This pulley turns the ball screw of an electric cylinder and also clamps the screw's bearings. The belt is HTD 5M, 15 mm wide, driven one to one by a 30-tooth pulley that has a flange on both sides.

Take z = 0 at the end of the teeth away from the bearings, with z toward them.

- The screw's journal is 15 mm, with a 5 mm key standing 2 mm proud from z = 11 to 27.
- The bearing's inner ring, 24.5 mm outside, begins at z = 36.5.
- A locknut, 24 mm across and 7.6 mm high, pulls the pulley against that ring. A cover lies at z = -10.5; on it, in line with the screw, stands a bolt head 32 mm across flats that reaches z = -2.5.
- The housing leaves 66 mm across the belt space up to z = 25.5, then a 34 mm hole.

Peak torque is 12 N m. Pull on the leg sends up to 13.1 kN through the pulley. We need 30 a year.

It has to carry teeth, torque and clamping force in 36.5 mm of length. I turn it from 7075-T6, broach the keyway and mill the 30 tooth gaps, which have rounded roots and tips for the belt's sake.

The toothed part is 17 mm long for the 15 mm belt. One flange, 52 mm across, stands on the bearing side. The other end stays open so the belt slides on; the driving pulley's two flanges keep it in line.

A 24 mm hub reaches through the housing to the inner ring without touching the outer one. At 13.1 kN it sees 13,100 / 264 = 50 MPa. The key presses on its slot with 1600 / (11 × 2) = 73 MPa at peak torque. Both suit this alloy.

The locknut lies in a recess 34 mm wide and 8.5 mm deep, inside the teeth, so it adds no length. About 4 mm of metal remains under the tooth gaps.

CAD program (CadQuery, mm):

```python
"""Screw pulley. Its hub clamps the bearings' inner rings; the locknut lies in its recess."""

import cadquery as cq
from math import cos, hypot, pi, radians, sin

SHANK_L = 94
COVER_T = 14
HOUSING_H = 51
Z_HOUSING = SHANK_L + COVER_T
Z_SEAT = Z_HOUSING + HOUSING_H
BELT_PITCH = 5
TEETH, PITCH_LINE = 30, 0.57  # on both pulleys
TOOTH_L, FLANGE_T, FLANGE_RISE = 17, 3.5, 2.5
GAP_R, GAP_DEPTH, GAP_FLANK, TIP_R = 1.6, 2.2, 6, 0.45  # groove for the H5M tooth of ISO 13050
PULLEY_D = round(TEETH * BELT_PITCH / pi - 2 * PITCH_LINE, 2)
FLANGE_D = round(PULLEY_D + 2 * FLANGE_RISE)
Z_TEETH = Z_HOUSING + 10.5
SCREW_HUB = 24
LOCKNUT_RECESS = (34, 8.5)
JOURNAL = 15
BEARING_SUNK = 4
Z_BEARING = Z_SEAT - BEARING_SUNK
SCREW_KEY = (5, 16, 3)
KEY_PLAY = 0.05
SCREW_PULLEY_L = Z_BEARING - Z_TEETH


def polar(angle, radius):
    a = radians(angle)
    return cq.Vector(radius * cos(a), radius * sin(a))


def keyway_depth(shaft, size):
    return shaft / 2 - size[2] + size[0] + 0.3


def keyed_bore(shaft, size, length):
    keyway = cq.Workplane("XY").box(
        keyway_depth(shaft, size), size[0] + KEY_PLAY, length, centered=(False, True, False)
    )
    return cq.Workplane("XY").circle(shaft / 2).extrude(length).union(keyway)


def toothed(length):
    """Each gap has a round root and opening flanks; the teeth's tips are rounded."""
    foot = polar(90 + GAP_FLANK, GAP_R)
    mouth = foot + polar(GAP_FLANK, GAP_DEPTH)
    gap = (
        cq.Workplane("XY")
        .moveTo(foot.x, -foot.y)
        .lineTo(mouth.x, -mouth.y)
        .lineTo(mouth.x, mouth.y)
        .lineTo(foot.x, foot.y)
        .threePointArc((-GAP_R, 0), (foot.x, -foot.y))
        .close()
        .extrude(length)
        .val()
    )
    gaps = (
        cq.Workplane("XY")
        .polarArray(PULLEY_D / 2 - GAP_DEPTH + GAP_R, 0, 360, TEETH)
        .eachpoint(lambda loc: gap.moved(loc))
    )
    return (
        cq.Workplane("XY")
        .circle(PULLEY_D / 2)
        .extrude(length)
        .cut(gaps)
        .edges("|Z")
        .filter(lambda e: hypot(e.Center().x, e.Center().y) > PULLEY_D / 2 - 0.01)
        .fillet(TIP_R)
    )


flange = cq.Workplane("XY", origin=(0, 0, TOOTH_L)).circle(FLANGE_D / 2).extrude(FLANGE_T)
hub = cq.Workplane("XY").circle(SCREW_HUB / 2).extrude(SCREW_PULLEY_L)
recess = cq.Workplane("XY").circle(LOCKNUT_RECESS[0] / 2).extrude(LOCKNUT_RECESS[1])

result = (
    toothed(TOOTH_L)
    .union(flange)
    .union(hub)
    .cut(keyed_bore(JOURNAL, SCREW_KEY, SCREW_PULLEY_L))
    .cut(recess)
)
```
